An exhaust fan sits on the removable rear panel of a laboratory instrument and draws air through a fixed tube. We need something to close the joint between them. The tube is 60 mm outside with a 1 mm wall; its end stands square, 4 mm from the fan's face and on the same axis. The fan's frame is 60 mm square with a 57 mm bore. The panel comes off for service with the fan on it, and must go back without anyone reaching the joint. The pressure is only that of a small axial fan, in room air. 300 a year.

Since nobody can reach the joint, the seal has to work by the panel's own movement. A soft ring on the fan's face, met end-on by the tube, does that; a sleeve over the tube would have to be threaded on blind.

I cut it from 6 mm foam sheet by laser, which needs no die, and glue it to the fan. The tube's edge squeezes it by a third of its thickness, to 4 mm, so small errors in the gap don't open it.

The ring is 72 mm outside and 54 mm inside. The tube's wall runs from 58 to 60 mm, so the foam has 2 mm to spare inside it and 6 mm outside if the panel goes back off centre. At the middles of the fan's sides its frame ends flush with the tube, so an off-centre tube seals less tightly there. The cost is a bore 3 mm smaller than the fan's.

CAD program (FreeCAD, mm):

```python
"""Duct seal."""

import FreeCAD as App
import Part
from FreeCAD import Vector

SEAL_T = 6
DUCT_D = 60


def disc(d, z0, z1):
    return Part.makeCylinder(d / 2, z1 - z0, Vector(0, 0, z0))


seal = disc(DUCT_D + 12, 0, SEAL_T).cut(disc(DUCT_D - 6, 0, SEAL_T))

result = seal
Part.show(result)
```
